Goods ride on this part, the bottom of a delivery robot's load tray. Datum: the tray's middle, y forward, in mm.

- Load: 100 kg, its centre up to 100 from the middle in any direction.
- Supports: four hexagon posts, 18 across flats, with M6 threads in their tops, at (±130, 138) and (±130, −177).
- Edge: a hoop of aluminium flat bar, 8 thick and 35 high, is welded on top. It measures 450 by 600 outside, with corners of R55.
- A 1 mm rubber mat covers the floor inside the hoop, so nothing may stand above the surface.
- A post's face is 301 behind the middle.
- Hands reach under the edge when lifting the tray off.
- The robot works indoors; 60 trays a year.

Treated as a beam over the 315 mm between supports, the floor takes 981 × 315 / 4 = 77 N·m. At 5 mm thick and 450 wide that is 41 MPa. A 2 mm sheet would reach about 257 MPa, above the yield of 5052-H32. The hoop stiffens the edge further; local stress round the four screws is to be tested.

5052 welds readily to the aluminium hoop. The plate is laser cut to the hoop's outline, 450 by 600 with R55 corners, which leaves 1 mm to the post.

Four M6 countersunk screws hold it. Their heads need 3.7 of the 5 mm, so they end flush and the mat lies flat. The lower edge is deburred for hands, and the tray is powder coated after welding.

The model, in build123d:

```python
"""Tray floor."""

from build123d import *

TRAY_W = 450
TRAY_L = 600
TRAY_R = 55
TRAY_Y = -13
TRAY_T = 5
SIDES = (1, -1)
CLEAR = {3: 3.4, 4: 4.5, 5: 5.5, 6: 6.6}
UNDER = (Align.CENTER, Align.CENTER, Align.MAX)
CUT = Mode.SUBTRACT


def both(points):
    """The points of the right side, then those of the left."""
    return [(s * x, y) for s in SIDES for x, y in points]


def on_top(points, z):
    return [Pos(x, y, z) for x, y in points]


SPACERS = both([(130, 125), (130, -190)])


def moved(points, x, y):
    return [(x + u, y + v) for u, v in points]


def disc(d, z0, z1, mode=Mode.ADD):
    with Locations((0, 0, (z0 + z1) / 2)):
        Cylinder(d / 2, abs(z1 - z0), mode=mode)


def bore(places, d, depth):
    with Locations(*places):
        disc(d, -depth, 0, CUT)


def countersunk(places, size, depth):
    """ISO 10642 seats."""
    bore(places, CLEAR[size], depth)
    with Locations(*places):
        Cone(size / 2, 1.12 * size, 0.62 * size, align=UNDER, mode=CUT)


TRAY_HOLES = moved(SPACERS, 0, -TRAY_Y)

with BuildPart() as part:
    with BuildSketch():
        RectangleRounded(TRAY_W, TRAY_L, TRAY_R)
    extrude(amount=TRAY_T)
    countersunk(on_top(TRAY_HOLES, TRAY_T), 6, TRAY_T)

result = part.part
```
